- Half of a robot's upper arm, on the side where the lead runs.
- Datum: shoulder axis x = y = 0, arm's mid-plane z = 0; this half lies at -z.
- Shoulder: bearing 17 x 26 x 5, outer face at z -28.5. The fixed cheek's face is at z -29.5, and its end is rounded 23.5 about the axis.
- Elbow axis at (0, 97): a hollow pivot, pilot 19.84 across, seats at z -37.5; two 2 mm screws 12.8 either side of it. The forearm turns inside z -32 and folds down on the -x side.
- Other half: 4.4 mm screw bosses ending at z -1, at (14, 37), (30, 35), (-20.4, -4.7), (11.4, -17.6).
- A servo inside reaches z -10.5.
- The lead comes out near (22, 33) with a coupler 9.5 x 5.2 on its end. Coupler and plug, 22 long together, lie under a cover with its rim at z -41. Four 2 mm screws hold the cover, at (2.9, 39.8), (33.1, 50.2), (-10.6, 83.8), (16.5, 93.1).
- Peak moment 2.94 N m at either axis. 3,000 a year.

The forearm has to fold past this piece, so the arm can't run straight between its axes. The body goes from the shoulder to a knee at (18, 45), away from the fold. From there only a side plate, between z -33 and -41, carries on to the elbow and leaves the forearm 1 mm.

It is moulded in PC-ABS with 2 mm walls and a stepped parting under the plate. The plate is a channel open to the outside, 40 wide at the elbow. With a section modulus of about 970 mm³ it sees 3 MPa at 2.94 N m, even if it carries all of it.

The open side also takes the lead: a slot at the knee passes the coupler, and a walled nest holds it. The shoulder bearing sits in a drafted pocket whose crush ribs grip it by 0.09 mm, against a 1.5 mm shoulder. Hollow posts bring the screw heads close to the mid-plane, so 8 mm screws are long enough.

The model, in CadQuery:

```python
"""Upper arm pivot half."""

import math
import cadquery as cq

UPPER_ARM = 97
WALL, RIB = 2, 1.3
CORNER = WALL / 2
SLOPE, PIN_SLOPE = 0.012, 0.01  # draft of walls (0.7 degrees) and of holes
SHUT_SLOPE = 0.055  # lean of the parting's step (over 3 degrees), where cavity and core shut on each other
BEVEL_WIDE, BEVEL_DEEP = 6, 4  # the broad chamfer of covers and links
PLAY = 0.1
PILOT, CLEAR, HEAD_ROOM, BOSS, POST = 1.6, 2.3, 4.2, 4.4, 6.6  # for 2 mm thread-forming screws
POST_FLOOR, SPIGOT = 1.6, 1  # a boss of one half enters the post of the other
LEAD_IN = 0.4
RACE = 19.9
OUTSIDE = 26
WIDTH = 5
GRIP = 0.09
CRUSH_RIB = 1.5
RING_SHOULDER = 1.3
SWING_GAP = 1
PIVOT_SEAT = 4.5
PIVOT_SCREW = 12.8
COLLAR = RACE - 0.06
PIVOT_SCREWS = [(PIVOT_SCREW, 0), (-PIVOT_SCREW, 0)]
TRUNK_PLUG = 8.2
TRUNK_LONG = 14
TRUNK_IN = 8
TRUNK_COUPLER_LONG = 16
PLUG_SLOT = (11, 6.2)
SOCKET_WALL = 0.65
NEST_HIGH = 4.5
NEST_SILL = 0.9
NEST_NOTCH = 4
TRUNK_COUPLED = (TRUNK_COUPLER_LONG + TRUNK_LONG - TRUNK_IN, TRUNK_PLUG)
CHEEK_IN = 29.5
CHEEK_OUT = 41
UPPER_HALF, SHOULDER_R, KNEE, KNEE_R, ELBOW_R = CHEEK_IN - SWING_GAP, 25.2, (18, 45), 22, 20
PLATE_IN, PLATE_OUT = 33, CHEEK_OUT
PLATE_SLOPE = 0.018  # draft of the side plates' rims (1 degree)
UPPER_BODY = [(0, 0, SHOULDER_R), (*KNEE, KNEE_R + 0.8)]
THROAT = [(0, 0, 32), (30, 36, 9), (-4.1, 41, 5)]  # the body ends between the plates in these two roundings
PLATE_LONG = math.hypot(KNEE[0], UPPER_ARM - KNEE[1])
PLATE_ANGLE = math.degrees(math.atan2(UPPER_ARM - KNEE[1], -KNEE[0]))
PLATE = [(0, 0, KNEE_R), (PLATE_LONG, 0, ELBOW_R)]
PLATE_SCREWS = [(0, 16), (0, -16), (46, 14.3), (46, -14.3)]
UPPER_SCREWS = [(14, 37), (30, 35), (-20.4, -4.7), (11.4, -17.6)]
KNEE_LEAD, PLATE_FLOOR, PLATE_COUPLER, PLATE_RIB = (22, 33), PLATE_IN + WALL, cq.Location((2, 0, 0)), (-10, 41, 11)
PLATE_PLACE = cq.Location((*KNEE, 0), (0, 0, 1), PLATE_ANGLE)
CENTRE = [(0, 0)]


def belt(circles, z):
    """The outline that a belt takes round circles (x, y, r), listed anticlockwise."""
    pairs = list(zip(circles, circles[1:] + circles[:1]))
    turns = [math.atan2(b[1] - a[1], b[0] - a[0]) - math.acos((a[2] - b[2]) / math.dist(a[:2], b[:2])) for a, b in pairs]
    rim = lambda c, t: (c[0] + c[2] * math.cos(t), c[1] + c[2] * math.sin(t))
    outline = cq.Workplane("XY", origin=(0, 0, z)).moveTo(*rim(circles[0], turns[-1]))
    for (a, b), t0, t1 in zip(pairs, turns[-1:] + turns, turns):
        outline = outline.threePointArc(rim(a, t0 + (t1 - t0) % math.tau / 2), rim(a, t1)).lineTo(*rim(b, t1))
    return outline.close().val()


def inset(circles, by):
    return [(x, y, r - by) for x, y, r in circles]


def oblong(x0, x1, y0, y1, r=0.5):
    return [(x0 + r, y0 + r, r), (x1 - r, y0 + r, r), (x1 - r, y1 - r, r), (x0 + r, y1 - r, r)]


def slot(x, y, long, wide, r=0.5):
    return oblong(x - long / 2, x + long / 2, y - wide / 2, y + wide / 2, r)


def moved(place, points):
    return [tuple((place * cq.Location((p[0], p[1], 0))).toTuple()[0][:2]) + tuple(p[2:]) for p in points]


def stack(*levels):
    """Straight flanks from outline to outline; a level is (height, circles)."""
    return cq.Workplane(obj=cq.Solid.makeLoft([belt(circles, z) for z, circles in levels], True))


def prism(circles, tip, root):
    """A drafted rib, boss or pocket that has this outline at its tip (a pocket's floor) and widens toward its root."""
    return stack((tip, circles), (root, inset(circles, -SLOPE * abs(root - tip))))


def cones(points, z0, d0, z1, d1):
    (z0, d0), (z1, d1) = sorted([(z0, d0), (z1, d1)])
    if d0 == d1:
        cone = cq.Solid.makeCylinder(d0 / 2, z1 - z0)
    else:
        cone = cq.Solid.makeCone(d0 / 2, d1 / 2, z1 - z0)
    return cq.Workplane("XY", origin=(0, 0, z0)).pushPoints(points).eachpoint(lambda place: cone.moved(place), True)


def bosses(points, d, tip, root):
    return cones(points, tip, d, root, d + 2 * SLOPE * abs(root - tip))


def holes(body, points, d, mouth, end, lead_in=0, slope=0):
    """Holes of this size at their mouth."""
    body = body.cut(cones(points, mouth, d, end, d - 2 * slope * abs(end - mouth)))
    if lead_in:
        body = body.cut(cones(points, mouth, d + 2 * lead_in, mouth + math.copysign(1.2 * lead_in, end - mouth), d - 0.4 * lead_in))
    return body


def cored(body, points, d, mouth, end, lead_in=0):
    """Drafted holes of this size at their narrow end."""
    return holes(body, points, d + 2 * PIN_SLOPE * abs(end - mouth), mouth, end, lead_in, PIN_SLOPE)


def pilots(body, points, mouth, end):
    """Drafted holes in which screws form their thread."""
    return holes(body, points, 1.05 * PILOT, mouth, end, 0.25, PIN_SLOPE)


def bearing_seat(body, d, mouth, floor):
    """A drafted bore, in which straight crush ribs grip the bearing."""
    ribs = (
        cq.Workplane("XY", origin=(0, 0, (mouth + floor) / 2))
        .polarArray(d / 2, 10, 360, round(d / 3))
        .box(2, CRUSH_RIB, abs(floor - mouth) + 1)
    )
    body = body.cut(bosses(CENTRE, d + 0.15, floor, mouth).cut(ribs))
    return holes(body, CENTRE, d - GRIP, mouth, floor, LEAD_IN)


def is_at(edge, z):
    """Whether this is a level edge at this height."""
    box = edge.BoundingBox()
    return abs(box.zmin - z) < 0.01 and abs(box.zmax - z) < 0.01


def bearing_collar(body, skin, within):
    """The boss round a 6803 in the -z wall."""
    d, floor = OUTSIDE + 2 * WALL, skin + WALL
    reach = d / 2 + 1
    foot = cq.selectors.BoxSelector((-reach, -reach, floor - 0.1), (reach, reach, floor + 0.1), boundingbox=True)
    body = body.union(bosses(CENTRE, d, skin + WIDTH + 1.5, skin).intersect(within))
    return body.edges(foot).fillet(CORNER)


def bearing_pocket(body, skin):
    """Its seat, with a shoulder for the outer ring."""
    body = bearing_seat(body, OUTSIDE, skin, skin + WIDTH)
    return holes(body, CENTRE, OUTSIDE - 2 * RING_SHOULDER, skin, skin + WIDTH + 2)


def screw_posts(body, points, meet, skin, within):
    """Hollow posts in the -z wall, in which the screws of a shell sit deep."""
    for point in points:
        body = body.union(bosses([point], POST, meet + SPIGOT, skin).intersect(within))
    body = body.cut(bosses(points, HEAD_ROOM, meet - POST_FLOOR, skin - 1))
    body = holes(body, points, CLEAR, meet + SPIGOT, meet - POST_FLOOR)
    return body.cut(cones(points, meet, BOSS + 2 * PLAY, meet + SPIGOT, BOSS + 3 * PLAY))


def screw_bosses(body, points, tip, root, deep):
    body = body.union(bosses(points, BOSS, tip, root))
    return pilots(body, points, tip, tip + math.copysign(deep, root - tip))


def pivot_seat(body, inner, place):
    """In a side plate whose inner face is at z = -inner: the pilot bore and two bosses for the hollow pivot."""
    top = -inner - PIVOT_SEAT
    centre, screws = moved(place, CENTRE), moved(place, PIVOT_SCREWS)
    body = body.union(bosses(centre, RACE + 2.8, top, -inner - 1))
    body = body.union(bosses(screws, BOSS, top, -inner - 1))
    body = cored(body, centre, COLLAR + 2 * PLAY, top, -inner + 1, LEAD_IN)
    return pilots(body, screws, top, -inner + 1)


def coupler_nest(place, floor, coupled):
    """On a floor at z = -floor: walls round a coupler and its plug. The coupler comes in over a low sill behind it, and its back is at place."""
    long, half = coupled[0], coupled[1] / 2 + SOCKET_WALL + 2 * PLAY
    room, top = oblong(-2 * PLAY, long + 2 * PLAY, -half, half, 0.3), -floor - NEST_HIGH
    walls = prism(moved(place, inset(room, -RIB)), top, 0.1 - floor)
    gaps = [(room, 0.2), (slot(long, 0, 8, NEST_NOTCH), 0.2), (slot(0, 0, 8, 2 * half + 0.2), -NEST_SILL)]
    for gap, z in gaps:
        walls = walls.cut(prism(moved(place, gap), z - floor, top - 1))
    return walls


def upper_body(by):
    flank = UPPER_HALF - BEVEL_DEEP - by / 2
    body = stack(
        (by / 2, inset(UPPER_BODY, by)),
        (-flank, inset(UPPER_BODY, by + 0.3)),
        (by - UPPER_HALF, inset(UPPER_BODY, BEVEL_WIDE + by * 0.4)),
    )
    return body.edges().filter(lambda edge: is_at(edge, -flank)).fillet(CORNER) if by == WALL else body


def side_plate(by, z0, z1, slope=PLATE_SLOPE):
    outline = lambda z: moved(PLATE_PLACE, inset(PLATE, by + slope * (z - PLATE_OUT)))
    return stack((-z0, outline(z0)), (-z1, outline(z1)))


def beyond(z):
    """All the side plate's space that lies further out than z."""
    return cq.Workplane("XY", origin=(0, 0, -50)).box(120, 130, 50 - z, centered=(True, False, False))


def throat(by0, by1, z0, z1):
    return stack((-z0, inset(THROAT, by0)), (-z1, inset(THROAT, by1)))


def throat_skin():
    # beside the chamfer the throat flares toward the side plate, so that the mould's parting leans
    flank, top = UPPER_HALF - BEVEL_DEEP, PLATE_IN + 1
    return stack(*[(-z, inset(THROAT, by)) for z, by in ((-1, 0.35), (flank, 0.1), (top, 0.1 - SHUT_SLOPE * (top - flank)))])


def upper_room(by=WALL):
    end = throat(by + 0.3, by + 0.57, -1, UPPER_HALF - by).faces("<Z").edges().fillet(CORNER)
    room = upper_body(by).intersect(end)
    if by == WALL:
        # the two upright edges in which the throat's roundings cross the flanks
        right = cq.selectors.NearestToPointSelector((36.5, 35.4, -11))
        left = cq.selectors.NearestToPointSelector((-5.6, 43.1, -11))
        room = room.edges(right + left).fillet(CORNER - 0.2)
    return room


def plate_pocket():
    """The hollow of the side plate, which is deeper over the knee, round two ribs."""
    pocket = (
        side_plate(WALL, UPPER_HALF, PLATE_OUT + 1, -SLOPE)
        .intersect(throat(WALL + 0.2, WALL, UPPER_HALF - 1, PLATE_IN + 3).union(beyond(PLATE_FLOOR)))
    )
    pocket = (
        pocket.edges()
        .filter(lambda edge: is_at(edge, -UPPER_HALF) or (is_at(edge, -PLATE_FLOOR) and edge.Center().y > KNEE[1] - 1))
        .fillet(CORNER)
    )
    start, end, apart = PLATE_RIB
    for y in (apart, -apart):
        rib = oblong(start, end, y - RIB / 2, y + RIB / 2, 0.3)
        pocket = pocket.cut(prism(moved(PLATE_PLACE, rib), 0.5 - PLATE_OUT, 1 - UPPER_HALF))
    return pocket


def upper_half():
    """Half of the body with its side plate, which is hollow from outside."""
    body = (
        upper_body(0)
        .union(side_plate(0, UPPER_HALF - 8, PLATE_OUT))
        .intersect(throat_skin().union(beyond(PLATE_IN)))
        .cut(upper_room())
        .cut(plate_pocket())
    )
    for point in moved(PLATE_PLACE, PLATE_SCREWS):
        in_knee = point[1] < KNEE[1]
        body = screw_bosses(body, [point], -PLATE_OUT, 0.5 - (UPPER_HALF if in_knee else PLATE_FLOOR), 9 if in_knee else 6.3)
    return body


def make_upper_arm_pivot_half():
    within = upper_room(1)
    body = upper_half()
    body = bearing_collar(body, -UPPER_HALF, within)
    body = bearing_pocket(body, -UPPER_HALF)
    body = screw_posts(body, UPPER_SCREWS, -SPIGOT, -UPPER_HALF, within)
    body = body.cut(prism(slot(*KNEE_LEAD, *PLUG_SLOT[::-1], 1.5), 3 - UPPER_HALF, -UPPER_HALF - 1))
    body = pivot_seat(body, PLATE_IN, PLATE_PLACE * cq.Location((PLATE_LONG, 0, 0)))
    return body.union(coupler_nest(PLATE_PLACE * PLATE_COUPLER, PLATE_FLOOR, TRUNK_COUPLED))


result = make_upper_arm_pivot_half()
```
